Housing of a 3,400 V bench instrument; wiped with ethanol; 500 a year. Datum (mm): case centre, front, bench.

It stands on M4 posts at (±130, 16, 60.5) and in notches of the rear panel at x ±130, z 215; the right one also holds a safety switch's lever. The panel's outer face starts at y 316.1, z 9 and leans forward 0.5°; M4 at x ±165, z 79/199. Connectors within x ±136, to z 200, stay bare.

Steel skirt: outside x ±180, y 5, top z 58; side vents y 58–146, z 21–51 stay open.

The front leans back 17°: bezel 252 × 158 × 2.5, R16, at (-42, 39, 177), behind it the screen and the bezel's four 7 mm bosses, (±122, ±45) from its centre along the face; output block, 70 × 31 slot shape, narrowing 18° a side, at (137, 21, 119); notice panel 79 × 86 at (142, 60, 191).

Handles, flange 96 × 42 × 3, body 83 × 30, seat at (±183, 215, 184) and pass inside. Electronics reach z 235 from y 115, at x -154 to -56.

Outputs at 3,400 V pass through the front, so the housing is an insulator: flame-retardant ABS, injection moulded and painted. One moulding also gives the seats, bosses and ribs.

The wall is 4 mm with 2 mm inside radii where walls meet, and upright walls lean in 0.5° to leave the mould. Four slides form front, back and sides. The front slide pulls level, so bezel and notice seats are cut level into the 17° face. The bezel's rebate is 2.5 mm deep and leaves a 1.5 mm ledge.

To the right of the screen the face is set back 16 mm, which brings the notice panel to its place. Over the skirt the wall thins to 3 mm, leaving about 1.7 mm of clearance.

Two 10 mm bosses with threaded inserts meet the posts, each tied to the front by a 2 mm rib. Two ribs at the back rest in the panel's notches, and the right one works the switch. Each handle hole has a 1.25 mm chamfer for the radius behind the flange.

The model, in CadQuery:

```python
"""Cover."""

import cadquery as cq
from math import cos, radians, sin, tan


def shift(plane, x=0, y=0, z=0):
    """The same plane with its origin moved to a local point."""
    return cq.Plane(plane.toWorldCoords((x, y, z)), plane.xDir, plane.zDir)


WIDE, DEEP, HIGH, WALL, CORNER, EDGE = 370, 320, 269, 4, 15, 2
INNER_R = WALL / 2  # where the walls meet inside
DRAFT = 0.5  # the upright walls lean in
LEAN = tan(radians(DRAFT))
RIM_Z, LEDGE_Z, CREASE_Y, CREASE_Z, TILT = 20, 70, 12, 90, 17
TOWER_X, SHELF_Z, SHOULDER_Z, SETBACK = 100, 148, 235, 16
STEP_X, STEP_H = -85, 15  # the rim steps up round the front left corner
NOTCH_Y, NOTCH_L, NOTCH_H, NOTCH_RUN = 102, 90, 33, 13  # over the side vents
PORTAL_W, PORTAL_Z = 300, 205  # bares the rear panel
RIM_WALL, RIM_H = 3, 40  # the wall is thinner where it goes over the skirt, to clear it by 1.7
BOSS_D, BOSSES = 10, [(-130, 16), (130, 16)]  # the front stands on two posts
REST_Z = 215
REST_L = 12
RESTS = (-130, 130)
FACE = cq.Plane((0, CREASE_Y, CREASE_Z), (1, 0, 0), (0, -cos(radians(TILT)), sin(radians(TILT))))
SCREEN = shift(FACE, -42, 91)
BEZEL_W, BEZEL_H, BEZEL_R, BEZEL_T, SEAM, LEDGE, PLAY = 252, 158, 16, 2.5, 0.8, 3.5, 0.4
PEG_X = 122
PEG_Y = 45
PEG_D = 7
PEGS = [(i * PEG_X, j * PEG_Y) for i in (-1, 1) for j in (-1, 1)]
NOTICE = shift(FACE, 142, 111, -SETBACK)
NOTICE_W = 79
NOTICE_H = 86
NOTICE_R = 13
SUNK = 0.8
OUTPUT = shift(FACE, 137, 30.5)
BLOCK_W = 70
BLOCK_H = 31
BLOCK_TAPER = TILT + 1
GRIP_X, GRIP_Y, GRIP_Z = 183, 215, 184
GRIP_W = 96
GRIP_H = 42
GRIP_T = 3
POCKET_W = 78
POCKET_H = 25
GRIP_WALL = 2.5
GRIP_ROOT = GRIP_WALL / 2  # radius behind the flange, and the chamfer of the cover's hole that clears it
GRIPS = [cq.Plane((s * GRIP_X, GRIP_Y, GRIP_Z), (0, s, 0), (s, 0, 0)) for s in (1, -1)]
SHEET = 1.5
FOOT_H = 9
FLOOR_Z = FOOT_H + SHEET
POST_H = 50
BOSS_Z = FLOOR_Z + POST_H
REAR = cq.Plane((0, DEEP - WALL + (RIM_Z - FOOT_H) * LEAN, FOOT_H), (-1, 0, 0), (0, 1, LEAN))
REAR_SCREWS = [(x, y) for x in (-165, 165) for y in (70, 190)]
M4_LOOSE = 6
Y = cq.Vector(0, 1, 0)
ALONG_FACE = cq.selectors.ParallelDirSelector(FACE.zDir)
ALONG_REAR = cq.selectors.ParallelDirSelector(REAR.zDir)


def side_x(z):
    return WIDE / 2 - (z - RIM_Z) * LEAN


def behind(plane, offset=0):
    """A block that fills everything behind a plane."""
    return cq.Workplane(plane).workplane(offset=offset).rect(4 * WIDE, 4 * WIDE).extrude(-4 * WIDE)


def inset(outline, wall):
    return outline.offset2D(-wall, "intersection") if wall else outline


def rounded(width, height, radius):
    return cq.Sketch().rect(width, height).vertices().fillet(radius)


def slide(sketch, plane, run):
    """Extrude a sketch on a plane along a vector that need not be square to it."""
    faces = sketch.moved(cq.Location(plane))
    return cq.Workplane().newObject([cq.Solid.extrudeLinear(face, run) for face in faces])


def cover_form(wall=0):
    """The cover as a solid; with a wall, the room inside it."""
    near = cq.selectors.NearestToPointSelector

    outline = cq.Workplane("XZ").polyline([
        (0, CREASE_Z), (side_x(CREASE_Z), CREASE_Z), (side_x(SHOULDER_Z), SHOULDER_Z), (0, SHOULDER_Z),
    ]).close()
    shoulder = inset(outline, wall).extrude(-DEEP - WALL)
    shoulder = shoulder.edges("|Y").edges(">Z").edges(">X").fillet(CORNER - wall)
    shoulder = shoulder.intersect(behind(FACE, -SETBACK - wall))
    shoulder = (
        shoulder.faces(ALONG_FACE).edges()
        .filter(lambda e: e.Center().z > SHELF_Z)
        .fillet(INNER_R if wall else EDGE / 2)
    )

    outline = cq.Workplane("XZ").polyline([
        (-side_x(0), 0), (side_x(0), 0), (side_x(SHELF_Z), SHELF_Z), (TOWER_X, SHELF_Z),
        (TOWER_X - (HIGH - SHELF_Z) * LEAN, HIGH), (-side_x(HIGH), HIGH),
    ]).close()
    form = inset(outline, wall).extrude(-DEEP - WALL)
    form = form.edges("|Y").edges(">Z").fillet(CORNER - wall)
    form = form.edges("|Y").edges(near((WIDE / 2, DEEP / 2, SHELF_Z))).fillet(CORNER - wall)
    form = form.edges("|Y").edges(near((TOWER_X, DEEP / 2, SHELF_Z))).fillet(CORNER + wall)

    # upright front, ledge and tilted face
    top = FACE.toWorldCoords((0, HIGH))
    profile = cq.Workplane("YZ").polyline([
        (-RIM_Z * LEAN, 0), (2 * DEEP, 0), (2 * DEEP, top.z), (top.y, top.z),
        (CREASE_Y, CREASE_Z), ((LEDGE_Z - RIM_Z) * LEAN, LEDGE_Z),
    ]).close()
    form = form.intersect(inset(profile, wall).extrude(WIDE, both=True))
    if not wall:
        form = form.faces(ALONG_FACE).edges().filter(lambda e: e.Center().z > CREASE_Z + 1).fillet(EDGE)
    form = form.cut(behind("XY", RIM_Z))

    for side in (-1, 1):  # round front corners, which run out across the ledge
        corner = (
            cq.Sketch().rect(2 * CORNER, 2 * CORNER)
            .push([(-side * CORNER, CORNER)]).circle(CORNER - wall, mode="s")
        )
        plane = cq.Plane((side * WIDE / 2, 0, RIM_Z), (1, 0, 0), (0, 0, 1))
        form = form.cut(slide(corner, plane, cq.Vector(-side * LEAN, LEAN, 1) * SHELF_Z))

    if wall:  # inside, the face's round runs on down across the ledge
        ledge = form.edges().filter(
            lambda e: e.geomType() == "BSPLINE" and LEDGE_Z <= e.Center().z <= CREASE_Z
        )
        rounds = form.faces(ALONG_FACE).edges().filter(lambda e: e.Center().z > CREASE_Z + 1)
        form = rounds.add(ledge).fillet(INNER_R)

    form = form.union(shoulder).intersect(behind(REAR, WALL - wall))
    return (
        form.faces(ALONG_REAR).edges()
        .filter(lambda e: e.Center().z > RIM_Z + 1)
        .fillet(INNER_R if wall else EDGE)
    )


def notice_outline(more=0):
    return (
        cq.Sketch().rect(NOTICE_W + 2 * more, NOTICE_H + 2 * more)
        .vertices(">(1,1,0) or <(1,1,0)").fillet(NOTICE_R + more).reset()
        .vertices(">(1,-1,0) or <(1,-1,0)").fillet(0.6 + more).reset()
    )


def face_openings():
    """Seats for the bezel, the socket block and the notice panel; a level slide forms them."""
    slant = 1 / cos(radians(TILT))
    seat = rounded(BEZEL_W + 2 * SEAM, BEZEL_H + 2 * SEAM, BEZEL_R + SEAM)
    window = rounded(BEZEL_W - 2 * LEDGE, BEZEL_H - 2 * LEDGE, BEZEL_R - LEDGE)
    pegs = cq.Sketch().push(PEGS).circle(PEG_D / 2 + 0.9)
    floor = shift(SCREEN, z=-BEZEL_T)
    through = Y * ((WALL - BEZEL_T) * slant)
    return (
        slide(seat, SCREEN, Y * (BEZEL_T * slant))
        .union(slide(window, floor, through))
        .union(slide(pegs, floor, through))
        .union(cq.Workplane(OUTPUT).slot2D(BLOCK_W, BLOCK_H).extrude(-WALL, taper=BLOCK_TAPER))
        .union(slide(notice_outline(PLAY), NOTICE, Y * (SUNK * slant)))
    )


def grip_opening():
    """A flat seat for a handle's flange and the hole for its pocket."""
    flange = cq.Workplane("XY").placeSketch(rounded(GRIP_W + PLAY, GRIP_H + PLAY, 4.2)).extrude(GRIP_T)
    pocket = (
        cq.Workplane("XY")
        .placeSketch(rounded(POCKET_W + 2 * GRIP_WALL + PLAY, POCKET_H + 2 * GRIP_WALL + PLAY, 4.7))
        .extrude(-2 * WALL, taper=1)
    )
    seat = flange.union(pocket).faces("|Z").faces(">Z[1]")
    return seat.newObject(seat.val().innerWires()[0].Edges()).chamfer(GRIP_ROOT)


def rim_cuts():
    """Where the rim rises: over the side vents, and round the front left corner."""
    notch = (
        cq.Workplane("YZ", origin=(0, NOTCH_Y, RIM_Z))
        .polyline([(-NOTCH_L / 2, 0), (NOTCH_L / 2, 0), (NOTCH_L / 2 - NOTCH_RUN, NOTCH_H), (NOTCH_RUN - NOTCH_L / 2, NOTCH_H)])
        .close()
        .extrude(WIDE, both=True)
    )
    step = (
        cq.Workplane("XZ", origin=(0, NOTCH_Y, 0))
        .polyline([(-WIDE, RIM_Z), (STEP_X, RIM_Z), (STEP_X - STEP_H, RIM_Z + STEP_H), (-WIDE, RIM_Z + STEP_H)])
        .close()
        .extrude(DEEP)
    )
    return notch.union(step)


def rear_openings():  # the portal and four screw holes; one slide forms them
    more = (WALL + 1) * tan(radians(2))  # they are wider outside
    width = PORTAL_W + 2 * more / sin(radians(88))
    height = PORTAL_Z - FOOT_H + more
    portal = (
        cq.Sketch().push([(0, height / 2)]).trapezoid(width, height, 88).reset()
        .vertices(">Y").fillet(8 + more).reset()
    )
    return (
        cq.Workplane(REAR).workplane(offset=WALL + 0.5)
        .placeSketch(portal).extrude(-WALL - 1, taper=2)
        .pushPoints(REAR_SCREWS).circle(M4_LOOSE / 2 + more).extrude(-WALL - 1, taper=2)
    )


def rim_relief():
    """Room for the skirt behind the rim; it runs out in a lead-in."""
    width, depth, radius = WIDE - 2 * RIM_WALL, DEEP + CORNER, CORNER - RIM_WALL
    less = RIM_H * LEAN
    relief = (
        cq.Workplane("XY", origin=(0, RIM_WALL + depth / 2, RIM_Z))
        .placeSketch(rounded(width, depth, radius))
        .extrude(RIM_H, taper=DRAFT)
    )
    lead_in = (
        cq.Workplane("XY", origin=(0, RIM_WALL + depth / 2, RIM_Z + RIM_H))
        .placeSketch(rounded(width - 2 * less, depth - 2 * less, radius - less))
        .extrude(WALL, taper=20)
    )
    relief = relief.union(lead_in).intersect(behind(REAR))
    return relief.faces(ALONG_REAR).edges("not |X").fillet(INNER_R)


def make_cover():
    # bosses under the ledge, each tied to the wall by a rib
    more = POST_H * LEAN
    boss_top = (0, 0, BOSS_Z + POST_H)
    posts = (
        cq.Workplane("XY", origin=boss_top)
        .pushPoints(BOSSES).circle(BOSS_D / 2 + more).extrude(-POST_H, taper=DRAFT)
    )
    ties = (
        cq.Workplane("XY", origin=boss_top)
        .pushPoints([(x, y - (CREASE_Y + 1) / 2) for x, y in BOSSES])
        .rect(2 + 2 * more, CREASE_Y + 1 + 2 * more)
        .extrude(-POST_H, taper=DRAFT)
    )
    pilots = (
        cq.Workplane("XY", origin=(0, 0, BOSS_Z))
        .pushPoints(BOSSES).circle(2.4).extrude(POST_H, taper=DRAFT)
    )

    # ribs that carry the back
    more = (HIGH - REST_Z) * LEAN
    rests = (
        cq.Workplane("XY", origin=(0, 0, HIGH))
        .pushPoints([(x, DEEP - WALL) for x in RESTS])
        .rect(2 + 2 * more, 2 * REST_L + 2 * more)
        .extrude(REST_Z - HIGH, taper=DRAFT)
    )

    room = cover_form(WALL).union(rim_relief()).cut(posts.union(ties).cut(pilots)).cut(rests)
    screw_holes = cq.Workplane("XY", origin=(0, 0, BOSS_Z)).pushPoints(BOSSES).circle(2.5).extrude(9)

    cover = cover_form().cut(room).cut(screw_holes).cut(rim_cuts()).cut(face_openings())
    opening = grip_opening().val()
    for grip in GRIPS:
        cover = cover.cut(cq.Workplane(obj=opening.moved(cq.Location(grip))))
    return cover.cut(rear_openings())


result = make_cover()
```
